The bean bowl of a coffee grinder has a fixed lid with a filling opening. A gate turns under the lid to close the opening. This brief is for the lid.

- It is joined for good to a bronze collar on the central axis. The collar's pivot, 15 mm across, passes down through the lid, and its flange, 18 mm across, rests on top.
- The flange's underside is 18.6 mm above the bowl's inner ledge. The bowl's rim has a bore of 93.8 mm and stands 4.5 mm above the ledge.
- The lid must not rest on the bowl.
- The gate's shape follows the lid's underside. Its stud, 5 mm across and 31 mm from the axis, stands up through the opening, whose ends stop it after about 118 degrees.
- Opening: at least 12 cm², 20 mm or more wide.
- It must look right beside a polished brass bowl; 400 a year.

Brass sheet of 0.6 mm, spun and polished, matches the bowl and solders well to bronze.

The middle is flat for the collar's flange, with a 15.2 mm hole for the pivot. From there, after a short steeper step, the dome falls at about 18 degrees to a short skirt, 92.8 mm across. That leaves 0.5 mm all round inside the rim. The skirt ends 0.8 mm above the ledge, so the lid hangs on its collar alone.

The opening is a curved slot 22 mm wide, centred on the stud's 31 mm radius, with 88 degrees between the centres of its round ends. Its area is about 14 cm². The ends stop the stud's edge, which adds nearly 16 degrees of travel at each end and gives about the 118 degrees asked for.

Pivot hole and slot are milled after spinning, with the dome held on a form block, because a blank with a slot in it would tear or distort as it is spun.

The model, in OpenSCAD:

```openscad
// Cover. z = 0 is the underside of its flat middle, 18 mm above the bowl's ledge.

$fn = 96;

SHEET = 0.6;
RIM_R = 46.9;
SKIRT_PLAY = 0.5;
SKIRT_R = RIM_R - SHEET - SKIRT_PLAY;
COVER_H = 18;
SKIRT_GAP = 0.8;  // cover and gate hang on the collar, their skirts clear of the ledge
PIVOT_HOLE = 15.2;
CROWN = [[11, 0, 3], [14.5, -2.3, 8], [SKIRT_R, -12.5, 1.6]];  // x, y, corner radius
COVER = [[PIVOT_HOLE / 2, 0, 0], each CROWN, [SKIRT_R, SKIRT_GAP - COVER_H, 0]];
WINDOW_R = 31;
WINDOW_W = 22;
WINDOW_ARC = 88;

ARC_STEPS = 16;  // facets per rounded corner

function polar(radius, angle) = radius * [cos(angle), sin(angle)];

function heading(a, b) = atan2(b[1] - a[1], b[0] - a[0]);

// Points along the profile, shifted outwards by distance; every corner between the ends has a radius.
function contour(profile, distance) =
    let (last = len(profile) - 1)
    [
        for (i = [0:last])
            let (
                corner = [profile[i][0], profile[i][1]],
                radius = profile[i][2],
                a = heading(profile[max(i - 1, 0)], profile[max(i, 1)]),
                b = heading(profile[min(i, last - 1)], profile[min(i + 1, last)]),
                bend = b < a ? radius : -radius,
                centre = corner - polar(bend / cos((b - a) / 2), (a + b) / 2 + 90),
                steps = radius > 0 ? ARC_STEPS : 0
            )
            for (k = [0:steps])
                centre + polar(bend + distance, a + (b - a) * k / max(steps, 1) + 90)
    ];

// Half section of a spun piece, the sheet lying outside the profile.
module sheet_section(profile) {
    inside = contour(profile, 0);
    outside = contour(profile, SHEET);
    polygon(concat(inside, [for (i = [len(outside) - 1:-1:0]) outside[i]]));
}

// Curved slot with round ends, cut through the full height.
module window(arc) {
    start = 90 - WINDOW_ARC / 2;
    end = start + arc;
    inner = WINDOW_R - WINDOW_W / 2;
    outer = WINDOW_R + WINDOW_W / 2;
    linear_extrude(height = 2 * COVER_H, center = true)
        polygon([
            for (a = [start:end]) polar(outer, a),
            for (t = [3:3:177]) polar(WINDOW_R, end) + polar(WINDOW_W / 2, end + t),
            for (a = [end:-1:start]) polar(inner, a),
            for (t = [183:3:357]) polar(WINDOW_R, start) + polar(WINDOW_W / 2, start + t)
        ]);
}

module cover() {
    difference() {
        rotate_extrude($fn = 360) sheet_section(COVER);
        window(WINDOW_ARC);
    }
}

cover();
```
